Four pillars hold the two 3 mm plates of a drone's battery cage 67 mm apart, at the corners of a 112 x 122 mm rectangle. An M3 countersunk screw 12 mm long enters each end. It passes only the plate at the bottom, and the plate and a 2 mm washer at the top. On a firm landing each pillar is pressed with about 30 N, and the packs can push it sideways with some 15 N. Packs 100 mm wide slide in between the pillars. The yearly quantity is 240, for use outdoors.

Compression hardly matters at 30 N; the sideways push does. With both ends held, 15 N bends the post with 15 x 67 / 2 = 500 N mm. An 8 mm round has a section modulus of 50 mm³, so the stress is 10 MPa, which 6061 bears easily. The posts leave 114 mm between them across the cage, and the packs pass.

Round bar makes this a simple turned part: faced to 67 mm, drilled and tapped M3 from both ends. The threads are 12 mm deep, while the screws reach 9 mm in at the bottom and 7 mm at the top, so neither can bottom out before it clamps. The middle 43 mm stay solid. Chamfers of 0.3 mm take the sharp edge off the ends, which then sit flat on the plates.

The part in FreeCAD (millimetres):

```python
"""Cage post."""

import FreeCAD as App
import Part
from FreeCAD import Vector

POST_D = 8
POST_H = 67
EDGE = 0.3  # chamfer on turned ends
POST_TAP = 12
diameter = POST_D
length = POST_H
bore = 3
depth = POST_TAP

post = Part.makeCylinder(diameter / 2, length)
post = post.makeChamfer(EDGE, [e for e in post.Edges if isinstance(e.Curve, Part.Circle)])
post = post.cut(Part.makeCylinder(bore / 2, depth))
post = post.cut(Part.makeCylinder(bore / 2, depth, Vector(0, 0, length - depth)))

result = post
Part.show(result)
```
